A robot arm stands on this part, which joins its first joint to a mounting plate or bench stand. Datum: the mounting face, z up along the joint's axis.

- Mounting: M8 threads on a 132 mm circle, at 45 degrees and every 90 from there. Two 8 mm dowels stand 7 mm out of the plate, 57 mm from the axis, at 90 and 270 degrees.
- Joint: a collar with a 106 mm bore and 116 mm outside. Its lower face is at z = 14.85 and the bore is 13.35 mm deep. Eight countersunk M4 screws come in radially at z = 23.4, the first at 22.5 degrees.
- Inside the collar, screw heads reach 42 mm from the axis and hang down to z = 22. Wires pass up the middle.
- Load: 150 N m, tipping or twisting.
- Within 160 mm diameter. Wiped with disinfectant. Ten a year.

Everything here is round about one axis, so I turn it from thick-walled 6061 tube and anodise it. The 94 mm bore clears the hanging screw heads by 5 mm and leaves the wires plenty of room.

The spigot is 105.9 mm across for the 106 mm collar, and 13.15 mm long, so the joint seats on the shoulder and not on the spigot's end. Its wall is 6 mm, enough thread for the M4. Tipping loads the worst of the eight screws with 4 x 150/(8 x 0.106) = 708 N, about 90 MPa in its core.

The rim is 149 mm across and 10 mm thick. The M8 heads sit in 14 mm seats milled down to z = 8 and clear the collar by 1.5 mm. The worst bolt sees some 1,100 N from tipping, far under its preload.

One dowel has a reamed hole, the other a slot in line with it, so small errors in their spacing don't jam the arm.

The model, in FreeCAD:

```python
"""Foot."""

import FreeCAD as App
import Part
from FreeCAD import Vector
from math import cos, dist, radians, sin

SPIGOT_PLAY = 0.1
LEAD_IN = 0.5
DOWEL_PLAY, DOWEL_SLOT = 0.03, 2  # of two dowels, the second stands in a slot that points at the first
SHOULDER_H = 89.2
UPPER_SIDE = 135.85


class LARGE:
    """Base, shoulder and elbow joint. Z is the joint's axis, toward the lid; X is the axis of the side port."""
    R, PORT = 59, 61.5  # barrel, side port's shoulder
    OUT = PORT - UPPER_SIDE  # where the next link's shoulder meets the output flange
    SPIGOT_R, SPIGOT_BORE_R = 53, 47
    M, SCREWS, RADIAL_Z = 4, 8, -65.8
    WEB = -61
    SPIGOT_L = WEB - OUT - 0.2


FOOT_R, FOOT_RIM, FOOT_PCR, FOOT_HOLE, FOOT_SEAT, FOOT_DOWEL_R = 74.5, 10, 66, 8.5, 8, 57  # four M8 on a 132 circle
Z = Vector(0, 0, 1)


def polar(r, angle):
    return r * cos(radians(angle)), r * sin(radians(angle))


def spread(count):
    return [(k + 0.5) * 360 / count for k in range(count)]


def circle_of(r, angles, z, down=False):
    return [(Vector(*polar(r, a), z), Vector(0, 0, -1 if down else 1)) for a in angles]


def radial(r, angles, z):
    return [(Vector(*polar(r, a), z), Vector(*polar(1, a), 0)) for a in angles]


def drill(spots, d, depth):
    """Cutters for plain and tapped holes."""
    start = 0.1
    # each spot's direction points out of the work
    return [Part.makeCylinder(d / 2, depth + start, at - out * depth, out) for at, out in spots]


def dowel_slot(hole, at, d, depth):
    """For a second dowel at that place: as wide as the first one's hole, and in line with it."""
    along = (hole - at).normalize()
    side, end = Z.cross(along) * (d / 2), along * (d / 2)
    a, b = at - along * (DOWEL_SLOT / 2), at + along * (DOWEL_SLOT / 2)
    outline = [
        Part.LineSegment(a - side, b - side),
        Part.Arc(b - side, b + end, b + side),
        Part.LineSegment(b + side, a + side),
        Part.Arc(a + side, a - end, a - side),
    ]
    return Part.Face(Part.Wire([e.toShape() for e in outline])).extrude(Z * depth)


def chamfered(corners):
    """A turned outline (r, z); a third figure breaks that corner by so much."""
    out = []
    for k, (r, z, *size) in enumerate(corners):
        ends = (corners[k - 1], corners[(k + 1) % len(corners)])
        out += [(r + (e[0] - r) * size[0] / dist(e[:2], (r, z)), z + (e[1] - z) * size[0] / dist(e[:2], (r, z))) for e in ends] if size else [(r, z)]
    return out


def half_section(corners):
    points = [Vector(r, 0, z) for r, z in chamfered(corners)]
    return Part.Face(Part.makePolygon(points + points[:1]))


def spigot_holes(j, shoulder):
    """Threads for the radial screws of an output flange, in a spigot that stands at that height."""
    wall = j.SPIGOT_R - j.SPIGOT_BORE_R + 1
    return drill(radial(j.SPIGOT_R, spread(j.SCREWS), shoulder + j.RADIAL_Z - j.OUT), j.M, wall)


def foot_outline():
    shoulder, spigot = SHOULDER_H + LARGE.OUT, LARGE.SPIGOT_R - SPIGOT_PLAY / 2
    top = shoulder + LARGE.SPIGOT_L
    return [(LARGE.SPIGOT_BORE_R, 0, LEAD_IN), (FOOT_R, 0, LEAD_IN), (FOOT_R, FOOT_RIM), (FOOT_R - 4, FOOT_RIM + 3), (LARGE.R, shoulder), (spigot, shoulder),
            (spigot, top, LEAD_IN), (LARGE.SPIGOT_BORE_R, top, LEAD_IN)]


def foot_holes():
    return {"seats": drill(circle_of(FOOT_PCR, spread(4), FOOT_SEAT + 8), 14, 8),
            "bolts": drill(circle_of(FOOT_PCR, spread(4), FOOT_SEAT), FOOT_HOLE, FOOT_SEAT),
            "dowel": drill(circle_of(FOOT_DOWEL_R, [90], 0, True), 8 + DOWEL_PLAY, 9),
            "spigot": spigot_holes(LARGE, SHOULDER_H + LARGE.OUT)}


def foot_slot():
    return dowel_slot(Vector(0, FOOT_DOWEL_R, 0), Vector(0, -FOOT_DOWEL_R, 0), 8 + DOWEL_PLAY, 9)


foot = half_section(foot_outline()).revolve(Vector(0, 0, 0), Z, 360)
for holes in foot_holes().values():
    foot = foot.cut(holes)
foot = foot.cut(foot_slot())

result = foot.removeSplitter()
Part.show(result)
```
